In a robot's wrist, a pair of preloaded bearings sits in a bore of 37 mm. Something has to hold their outer rings in and carry the seal that keeps the grease inside.

Measure from the end face of the wrist body. The outer bearing ring ends 2 mm below that face. The body is 53 mm across here and has four M2.5 threads on a 43 mm circle. A shaft of 28 mm turns in the middle; its seal is 28 × 35 × 4 mm. The tool flange's back turns 7 mm above the face. It has 5 mm holes over the four threads, so that's the only way in for a key.

The rings must be clamped firmly, not just covered. Weld spatter lands here. Quantity: 1,500 a year.

Clamping decides the heights. A pilot of 36.95 mm reaches 2.7 mm down to a ring that lies 2 mm deep, so at nominal sizes a gap of 0.7 mm stays open at the body's face and the screws' whole force goes into the bearing. Flange sealant fills the gap, since grease can creep past the pilot.

A gap of 0.2 mm would be too little. A bearing made for pairing may be 0.25 mm under its nominal width, so two of them can let the ring lie 0.5 mm deeper; the flange would then land on the body and the rings would be up to 0.3 mm loose. From 0.7 mm, the narrowest pair still leaves 0.2 mm open. The sealant is a silicone one, since an anaerobic one doesn't cure in so wide a gap.

Above the pilot is a 53 mm flange, flush with the body, that ends 6 mm over the face: 1 mm clear of the turning tool flange. The seal sits in a 35 mm seat, 4.5 mm deep. Under it the bore narrows to 32 mm, which stops the seal and stays clear of the shaft.

Four M2.5 heads are sunk in 5 mm counterbores with 2.6 mm of metal under them, so nothing sticks out into the gap.

It is turned from C45 tube, which wastes little on a ring, and painted outside against spatter and rust.

The model, in CadQuery:

```python
"""Flange retainer. z runs outward along the shaft from the wrist's centre; the wrist body's end face lies at z = 49."""

import cadquery as cq

LEAD_IN = 0.5
PILOT = 0.05  # a spigot is this much under its register
B71805_OUTSIDE = 37
TILT_NOSE = 26.5
TILT_END = 49
FLANGE_SHOULDER = 47
RETAINER_FACE = 55
RETAINER_HEADS = 52.3
# The flange stays 0.7 off the body, so that it still clamps two bearings that are each 0.25 under their width
FLANGE_START = TILT_END + 0.7

spigot = (B71805_OUTSIDE - PILOT) / 2
bore, seat, seat_floor = 32 / 2, 35 / 2, 50.5

# The (radius, z) points up the outside and back down the inside, with a lead-in on every outer corner
profile = [
    (spigot - LEAD_IN, FLANGE_SHOULDER),
    (spigot, FLANGE_SHOULDER + LEAD_IN),
    (spigot, FLANGE_START),
    (TILT_NOSE - LEAD_IN, FLANGE_START),
    (TILT_NOSE, FLANGE_START + LEAD_IN),
    (TILT_NOSE, RETAINER_FACE - LEAD_IN),
    (TILT_NOSE - LEAD_IN, RETAINER_FACE),
    (seat + LEAD_IN, RETAINER_FACE),
    (seat, RETAINER_FACE - LEAD_IN),
    (seat, seat_floor),
    (bore + LEAD_IN, seat_floor),
    (bore, seat_floor - LEAD_IN),
    (bore, FLANGE_SHOULDER + LEAD_IN),
    (bore + LEAD_IN, FLANGE_SHOULDER),
]

result = (
    cq.Workplane("XZ")
    .polyline(profile)
    .close()
    .revolve(360, (0, 0), (0, 1))
    .faces(">Z")
    .workplane(origin=(0, 0, RETAINER_FACE))
    .polarArray(43 / 2, 22.5, 360, 4)
    .cboreHole(2.9, 5, RETAINER_FACE - RETAINER_HEADS)
)
```
